The neck joins a robot's arm housing to its rotating forearm and closes the housing's front. Datum: the forearm's axis on the housing's face; coordinates are across and up, in mm.

- Housing: M8 threads at (−38, 62), (71.3, 82.3), (111.7, 40.5), (104.7, −62.1), (22.9, −115), (−51.9, −87.7); 6 mm dowels at (97.2, 68.2), (−25, −117.1). Its opening is the outline that a band takes round circles of radius 48 at (0, 0) and 44 at (60.4, 31.5), (62.1, −32.3) and (−3.1, −69.9).
- Motor standoffs behind the face, M6: (96, 0), (45, −78), (50, 66), (−3, −105).
- A 50 × 80 × 16 mm bearing lies from 0 to 16 mm forward. The 50 mm shaft that turns in it runs on to the reducer.
- A reducer seats 145 mm forward: body 90 mm, reaching 27.5 mm back, held by twelve M4 screws on a 102 mm circle. The forearm beyond it is 116 mm in diameter.

Bending reaches 480 N m. Weight counts; oil mist and dust stay out. 40 a year.

A wide, lopsided flange that runs into a hollow cone would waste most of a milled block. At 40 a year a sand casting in A356 is the better way: flange up, round one upright core, then milled from both ends.

The flange is 20 mm thick and follows the screws round the housing's opening. The cone narrows to about 118 mm at the reducer, close to the forearm's 116 mm. Its middle is cored to 100 mm, which leaves a wall of 11 to 12 mm. There 480 N m gives 480,000 / 95,000 mm³ = 5 MPa, so casting and stiffness set the wall, not strength.

The swelling on the motor side has a 12 mm fillet. Over the rest, more than half its round, a plain cone would meet the flange in a sharp corner, which can tear as the casting cools and crack under bending. So a 5 mm radius fills that corner. It fades out on the narrow side, where the cone runs into the flange's rounded edge and the corner is open, at over 140°.

The bearing seat is 79.99 mm for a light press. The reducer's seat is 90 mm and opens into the core 30 mm deep, 2.5 mm more than its body. The M8 and M6 heads sit in counterbores. One dowel has a reamed hole and the other a slot, so the forearm's axis comes back to the same place on the housing. Liquid gasket on both joint faces and under the M8 and M6 heads keeps out oil mist and dust.

The part in build123d (millimetres):

```python
"""Neck. The forearm's axis is the y axis, and forward is -y; the housing's face lies at y = -150. x is across and z up."""

import math
from functools import cache
from build123d import *

def polar(radius, angle, centre=(0, 0)):
    return (centre[0] + radius * math.cos(math.radians(angle)), centre[1] + radius * math.sin(math.radians(angle)))


def circle_of(diameter, count, start=0, centre=(0, 0)):
    return [polar(diameter / 2, start + 360 * k / count, centre) for k in range(count)]


def belt_centres(length, teeth_a, teeth_b, pitch=5):
    """The distance between two pulleys that a belt of that length keeps."""
    step, free = (teeth_a - teeth_b) * pitch / math.pi, length - (teeth_a + teeth_b) * pitch / 2
    return (free + math.sqrt(free**2 - 2 * step**2)) / 4


LEAD_IN = 0.5  # chamfer on shaft ends, spigots and seats
TIGHT = 0.01  # a bearing ring on its shaft or in its seat (k5, N7)
SLIP = 0.04  # a spigot in its seat
BOND = 0.02  # a hub or a bearing's outer ring that slides into place, with or without retaining compound (F7, G7)
DOWEL_SLOT = 0.5  # a dowel's slot allows so much to each side, along the line to the other dowel
DRAFT = math.tan(math.radians(1.5))
STOCK = 3  # on cast faces that are machined
PRINT = 25  # cores run on so far past the casting
PITCH = {3: 0.5, 4: 0.7, 5: 0.8, 6: 1, 8: 1.25, 10: 1.5, 12: 1.75, 16: 2, 20: 2.5}
CLEARANCE = {3: 3.4, 4: 4.5, 5: 5.5, 6: 6.6, 8: 9, 10: 11, 16: 17.5}
COUNTERBORE = {3: 6.5, 4: 8, 5: 9.5, 6: 11, 8: 15}
BEARINGS = {"NJ205": (25, 52, 15), "6203": (17, 40, 12), "6010": (50, 80, 16), "6905": (25, 42, 9), "6806": (30, 42, 7), "6805": (25, 37, 7), "6800": (10, 19, 5), "6900": (10, 22, 6), "698": (8, 19, 6)}
MARK = (3, 1)  # two such dimples, one on each link, stand in line at the zero of an axis
HOUSING_FRONT = -150
WRIST_BELTS = {4: (44, 24, 310), 5: (24, 24, 260), 6: (24, 24, 260)}  # teeth on shaft and motor, belt's length
WRIST_ANGLES = {4: 27.5, 5: -27.5, 6: -92.5}
WRIST_MOTORS = {axis: polar(belt_centres(length, a, b), WRIST_ANGLES[axis]) for axis, (a, b, length) in WRIST_BELTS.items()}
NECK_FLANGE = ((-38, 62, 15), (0, 0, 64), (*WRIST_MOTORS[6], 60), (*WRIST_MOTORS[5], 60), (*WRIST_MOTORS[4], 60))
NECK_SCREWS = ((-38, 62), *(polar(52, angle, WRIST_MOTORS[axis]) for axis, angle in ((4, 78), (4, 10), (5, -35), (6, -60), (6, -160))))
NECK_DOWELS = [polar(52, angle, WRIST_MOTORS[axis]) for axis, angle in ((4, 45), (6, -115))]
NECK_T, NECK_FRONT = 20, -295
PILLARS = ((96, 0), (45, -78), (50, 66), (-3, -105))
ROLL_BODY = (90, 27.5)
ROLL_HOLES = circle_of(102, 12, 15)
TUBE_OD = 116
WAYS = {sign + name: Vector(*(float(sign + "1") * (k == i) for k in range(3))) for i, name in enumerate("XYZ") for sign in "+-"}
ALONG_X = Location(Plane.YZ)  # an outline in y, z that rises along x
AGAINST_Y = Location(Plane.XZ)  # an outline in x, z that rises along -y
MACHINING = {}  # for each piece: its blank, and the list of what is drilled, tapped, bored and faced in it


def spots(way, level, points=((0, 0),), frame=Location()):
    """Places on a face that looks along way and lies at that level; points give the two other coordinates."""
    k = "XYZ".index(way[1])
    return [frame * Location(Plane((*p[:k], level, *p[k:]), (0, 1, 0) if k == 0 else (1, 0, 0), WAYS[way])) for p in points]


def spot(way, level, point=(0, 0), frame=Location()):
    return spots(way, level, [point], frame)[0]


def hull(circles, grow=0):
    """The outline that a band takes round circles (x, y, radius), listed anticlockwise; one of negative radius presses on it from outside."""
    circles = [(x, y, r + grow) for x, y, r in circles]
    pairs = list(zip(circles, circles[1:] + circles[:1]))
    out = [math.degrees(math.atan2(b[1] - a[1], b[0] - a[0]) - math.acos((a[2] - b[2]) / math.dist(a[:2], b[:2]))) for a, b in pairs]
    edges = []
    for (a, b), before, after in zip(pairs, out[-1:] + out, out):
        edges.append(Edge.make_three_point_arc(*(polar(a[2], before + ((after - before) % 360 - 360 * (a[2] < 0)) * f, a) for f in (0, 0.5, 1))))
        edges.append(Edge.make_line(polar(a[2], after, a), polar(b[2], after, b)))
    return Face(Wire(edges))


def drafted(circles, base, tip, grow=0, edge=0, slope=DRAFT):
    """A hull or disc that narrows by the draft from z = base to z = tip, with a rounded edge there."""
    shrink = abs(tip - base) * slope
    if len(circles) == 1:
        x, y, r = circles[0]
        solid = Solid.make_cone(r + grow, r + grow - shrink, abs(tip - base), Plane((x, y, base), (1, 0, 0), (0, 0, tip - base)))
    else:
        solid = Solid.make_loft([Pos(0, 0, z) * hull(circles, g).outer_wire() for z, g in ((base, grow), (tip, grow - shrink))], ruled=True)
    return solid.fillet(edge, solid.faces().sort_by(Axis.Z)[-1 if tip > base else 0].edges()) if edge else solid


def blend(piece, solid, radius):
    """Joins a body to a casting, with a fillet where they meet."""
    add(solid)
    fillet(piece.edges(Select.NEW), radius)


def profile(points, chamfer=LEAD_IN):
    """Half the section of a round piece from (diameter, z) points, with its square outer corners chamfered."""
    points = [Vector(d / 2, 0, z) for d, z in points]
    triples = list(zip(points[-1:] + points, points, points[1:] + points[:1]))
    sense = sum(p.cross(b).Y for _, p, b in triples)
    result = []
    for a, p, b in triples:
        u, v = (p - a).normalized(), (b - p).normalized()
        size = min(chamfer, 0.4 * (p - a).length, 0.4 * (b - p).length)
        result += [p - u * size, p + v * size] if size and p.X > 0 and abs(u.dot(v)) < 0.01 and u.cross(v).Y * sense > 0 else [p]
    return Face(Wire.make_polygon(result))


def stepped(outside, inside=None, chamfer=LEAD_IN):
    """A profile from lists [z, diameter, z, diameter, ..., z] of the steps outside and inside."""
    walk = lambda steps: [(steps[k], z) for k in range(1, len(steps), 2) for z in (steps[k - 1], steps[k + 1])]
    return profile(walk(outside) + walk(inside or [outside[0], 0, outside[-1]])[::-1], chamfer)


def machine(piece, kind, places, cutter, **sizes):
    if not hasattr(piece, "blank"):
        piece.blank, piece.cuts = piece.part, []
    piece.cuts += [dict(kind=kind, at=place, **sizes) for place in places]
    add([place * cutter for place in places], mode=Mode.SUBTRACT, clean=False)


def bit(steps, above):
    return Solid.revolve(stepped([above, *steps], chamfer=0), 360, Axis.Z)


def tap(piece, places, size, depth, through=False, pitch=None, above=1):
    """A thread, drawn at its major diameter; a blind one is drilled three pitches deeper, a through one is tapped two pitches past the wall."""
    pitch = pitch or PITCH[size]
    core = round(size - pitch + 0.001, 1)
    steps = [size, -depth - 2 * pitch, core, -depth - 4 * pitch] if through else [size, -depth, core, -depth - 3 * pitch]
    machine(piece, "tap", places, bit(steps, above), d=size, core=core, pitch=pitch, depth=depth, through=through, above=above)


def counterbore(piece, places, size, sunk, depth, above=1):
    machine(piece, "counterbore", places, bit([COUNTERBORE[size], -sunk, CLEARANCE[size], -depth - 1], above), d=CLEARANCE[size], head=COUNTERBORE[size], sunk=sunk, depth=depth, through=True, above=above)


def before_reaming(diameter):
    return round(diameter) - (0.2 if diameter < 13 else 0.5)


def ream(piece, places, diameter, depth, through=False, above=1):
    steps = [diameter, -depth - 1] if through else [diameter, -depth, before_reaming(diameter), -depth - 2]
    machine(piece, "ream", places, bit(steps, above), d=diameter, depth=depth, through=through, above=above)


def seat(piece, places, diameter, depth, fit=False, cored=0, above=1):
    """A round pocket; one that fits is finished to H7, or to N7 for a bearing, and has a lead-in."""
    mouth = [(diameter + 2 * LEAD_IN + 2 * above, above), (diameter, -LEAD_IN)] if fit else [(diameter, above)]
    cutter = Solid.revolve(profile([(0, above), *mouth, (diameter, -depth), (0, -depth)], 0), 360, Axis.Z)
    machine(piece, "seat", places, cutter, d=diameter, depth=depth, fit=fit, cored=cored, above=above)


def pocket(piece, place, region, depth, above=1):
    """A milled pocket or, with no depth, a milled face; region is drawn in the piece's own coordinates, on that face."""
    way = Plane(place).z_dir
    cutter = place.inverse() * Solid.extrude(Pos(way * above) * region, -way * (depth + above))
    machine(piece, "pocket", [place], cutter, region=region, depth=depth, above=above)


def face_at(way, level):
    return {"X": ALONG_X * Pos(0, 0, level), "Y": AGAINST_Y * Pos(0, 0, -level), "Z": Pos(0, 0, level)}[way[1]]


def mill_face(piece, way, level, region, stock, frame=Location()):
    """Takes the stock off a cast face; region is drawn in the two other coordinates."""
    pocket(piece, spot(way, level, frame=frame), frame * face_at(way, level) * region, 0, stock)


def disc(diameter, at=(0, 0)):
    return Face(Wire.make_circle(diameter / 2, Plane((*at, 0))))


def slot(piece, way, level, centre, angle, travel, width, depth, frame=Location()):
    """A milled slot in which a screw or spigot can be shifted by travel to each side, at that angle."""
    ends = hull([(*polar(side * travel, angle, centre), width / 2) for side in (1, -1)])
    pocket(piece, spot(way, level, frame=frame), frame * face_at(way, level) * ends, depth)


def dowel_seats(piece, way, level, points, diameter, depth, through=False, piloted=False, frame=Location()):
    """Takes two dowels: a reamed hole locates the piece and a slot clocks it. Where a pilot locates it, both are slots."""
    first, second = points
    angle = math.degrees(math.atan2(second[1] - first[1], second[0] - first[0]))
    if not piloted:
        ream(piece, spots(way, level, [first], frame), diameter, depth, through)
    for centre in points if piloted else [second]:
        slot(piece, way, level, centre, angle, DOWEL_SLOT, diameter + (SLIP if piloted else BOND), depth + 0.5, frame)


def mark(piece, place):
    """A synchronisation mark, which shows in which turn of its motor an axis stands."""
    diameter, depth = MARK
    point = Solid.revolve(profile([(0, 1), (diameter, 1), (diameter, -depth), (0, -depth - 0.3 * diameter)], 0), 360, Axis.Z)
    machine(piece, "mark", [place], point, d=diameter, depth=depth, through=False, above=1)


def finished(piece):
    result = piece.part
    MACHINING[id(result)] = (piece.blank, piece.cuts)
    return result


def neck_foot():
    """The 5 mm radius between cone and flange; it fades out where the cone runs into the flange's rounded edge."""
    root, radius, sunk = NECK_T - HOUSING_FRONT, 5, 0.05  # it is sunk a little into both, so that the surfaces cross
    wide, top = 62.62 - sunk, root + radius - sunk  # the cone's radius is 62.62 there
    rim = [(wide, top), (0, top), (0, root - 5), (wide + 7, root - 5), (wide + radius, root - sunk)]
    edges = [Edge.make_line(a, b) for a, b in zip(rim, rim[1:])]
    edges.append(Edge.make_three_point_arc(rim[-1], polar(radius, 225, (wide + radius, top)), rim[0]))
    foot = Solid.revolve(AGAINST_Y * Face(Wire(edges)), 360, Axis.Z)
    return foot.intersect(drafted(NECK_FLANGE, root - 6, root + 6, -0.6, slope=0.3))[0]  # kept within the flange's outline


@cache
def neck_outside():
    with BuildPart() as neck:
        add(drafted(NECK_FLANGE, -HOUSING_FRONT - STOCK, NECK_T - HOUSING_FRONT, edge=6))
        with BuildSketch(Plane.XZ):
            with BuildLine():
                root = NECK_T - HOUSING_FRONT
                Polyline((TUBE_OD / 2 + 1, STOCK - NECK_FRONT), (0, STOCK - NECK_FRONT), (0, root - 8), (63, root - 8))
                Line((63, root - 8), (TUBE_OD / 2 + 1, STOCK - NECK_FRONT))
            make_face()
        revolve(axis=Axis.Z)
        blend(neck, drafted(((0, 0, 56), (20, -48, 30), (55, -18, 26), (52, 22, 22)), root - 5, root + 26, edge=8, slope=0.55), 12)  # swelling over the motor side
        add(neck_foot())
    return AGAINST_Y * neck.part


@cache
def neck_room():
    root, end = -HOUSING_FRONT, -NECK_FRONT
    return AGAINST_Y * Solid.revolve(profile([(0, root - PRINT), (72, root - PRINT), (72, root + 20), (100, root + 34), (98, end - 34), (72, end - 21), (72, end + PRINT), (0, end + PRINT)], 0), 360, Axis.Z)


@cache
def make_neck():
    with BuildPart() as neck:
        add(neck_outside())
        add(neck_room(), mode=Mode.SUBTRACT)
        mill_face(neck, "+Y", HOUSING_FRONT, hull(NECK_FLANGE, 4), STOCK + 1)
        seat(neck, spots("+Y", HOUSING_FRONT), BEARINGS["6010"][1] - TIGHT, 16, fit=True, cored=68)
        mill_face(neck, "-Y", NECK_FRONT, disc(TUBE_OD + 10), STOCK + 1)
        dowel_seats(neck, "+Y", HOUSING_FRONT, NECK_DOWELS, 6, 9)
        seat(neck, spots("-Y", NECK_FRONT), ROLL_BODY[0], ROLL_BODY[1] + 6, fit=True, cored=68)
        tap(neck, spots("-Y", NECK_FRONT, ROLL_HOLES), 4, 13)
        mark(neck, spot("+Z", TUBE_OD / 2 + 1.3, (0, NECK_FRONT + 6)))
        counterbore(neck, spots("-Y", HOUSING_FRONT - NECK_T, NECK_SCREWS), 8, 4, NECK_T, above=12)
        counterbore(neck, spots("-Y", HOUSING_FRONT - NECK_T, PILLARS), 6, 4, NECK_T, above=12)
    return finished(neck)


result = make_neck()
```
